This crossbar carries the rear of a simulator seat and all four harness anchors. It rests on a spine 50 mm wide and must be 20 mm high, level with a second bar in front. From its middle, M8 bolts hold it to the spine at 11 mm either side, the harness anchors at 72 and 125 mm, and the seat brackets at 191 mm; a 3 mm lug is welded to each end at 225 mm. Washers are 16 mm across. A 150 kg rider climbing in may put his whole weight, 1,471 N, on one seat bracket. 600 a year, for indoor use.

One-sided weight governs: 1,471 N x (191 - 25) mm = 244 N·m at the spine's edge. The height is fixed at 20 mm, so I gain strength in width and wall, with a 30 x 20 x 3 mm tube laid flat, 450 mm long.

Taking that full moment at the spine's bolt holes, where about 0.85 cm³ of modulus is left, the stress is at most 290 MPa. S235 could yield there; S355 holds.

The inside is 24 mm wide, so a 16 mm washer would press the wall in between the sides. Each of the eight 8.5 mm holes is therefore opened to 12.5 mm in one wall, and a steel sleeve drops in and stands on the other. The opening is in the top wall at the spine bolts and in the bottom wall at seat and harness. The tube is sawn, jig drilled and powder coated after the lugs are welded on.

The part in build123d (millimetres):

```python
"""Rear seat bar."""

import math
from functools import cache
from typing import NamedTuple
from build123d import *

SIDES = (1, -1)
CUT = Mode.SUBTRACT


def sin(a):
    return math.sin(math.radians(a))


def cos(a):
    return math.cos(math.radians(a))


WIDE = (30, 20, 3, 3.5)
M8_HOLE = 8.5
SLEEVE_HOLE = 12.5
BAR_HALF = (225, 245)
PAIR = 11
SEAT_RAIL_Y = 191
ANCHOR_Y = (72, 125)


def boss(d, at, way, length, mode=Mode.ADD):
    """A cylinder from a point along a direction."""
    with Locations(Plane(Vector(at), z_dir=way)):
        Cylinder(d / 2, length, align=(Align.CENTER, Align.CENTER, Align.MIN), mode=mode)


def drill(d, at, way, depth):
    boss(d, at, way, depth, CUT)


END_VIEW = Plane.YZ


class Length(NamedTuple):
    """Stock along X from 0. Its end cuts lean by start and end; holes are (diameter, mouth, direction, depth)."""
    section: tuple
    length: float
    start: float = 0
    end: float = 0
    holes: tuple = ()


def down(section, xs, d=M8_HOLE, ys=(0,), walls=2):
    return tuple((d, (x, y, section[1] / 2), (0, 0, -1), section[1] if walls == 2 else section[2]) for x in xs for y in ys)


def sleeved(section, holes, far=False):
    """Through holes, opened for a sleeve in the wall where the drill enters, or in the far one."""
    wider = [(tuple(m + w * depth for m, w in zip(mouth, way)), tuple(-w for w in way)) if far else (mouth, way) for d, mouth, way, depth in holes]
    return holes + tuple((SLEEVE_HOLE, mouth, way, section[2]) for mouth, way in wider)


def sawn(cut):
    """A length of tube or flat bar, mitred and drilled."""
    width, height = cut.section[:2]
    with BuildPart() as piece:
        with BuildSketch(END_VIEW.offset(-height)):
            if len(cut.section) == 2:
                Rectangle(width, height)
            else:
                wall, radius = cut.section[2:]
                RectangleRounded(width, height, radius)
                RectangleRounded(width - 2 * wall, height - 2 * wall, radius - wall, mode=CUT)
        extrude(amount=cut.length + 2 * height)
        split(bisect_by=Plane((0, 0, 0), z_dir=(cos(cut.start), 0, -sin(cut.start))), keep=Keep.TOP)
        split(bisect_by=Plane((cut.length, 0, 0), z_dir=(cos(cut.end), 0, -sin(cut.end))), keep=Keep.BOTTOM)
        for d, mouth, way, depth in cut.holes:
            drill(d, mouth, way, depth)
    return piece.part


REAR_BAR = Length(WIDE, 2 * BAR_HALF[0], holes=sleeved(WIDE, down(WIDE, [BAR_HALF[0] + s * PAIR for s in SIDES]))
                  + sleeved(WIDE, down(WIDE, [BAR_HALF[0] + s * y for y in (*ANCHOR_Y, SEAT_RAIL_Y) for s in SIDES]), far=True))


@cache
def make_rear_seat_bar():
    return sawn(REAR_BAR)


result = make_rear_seat_bar()
```
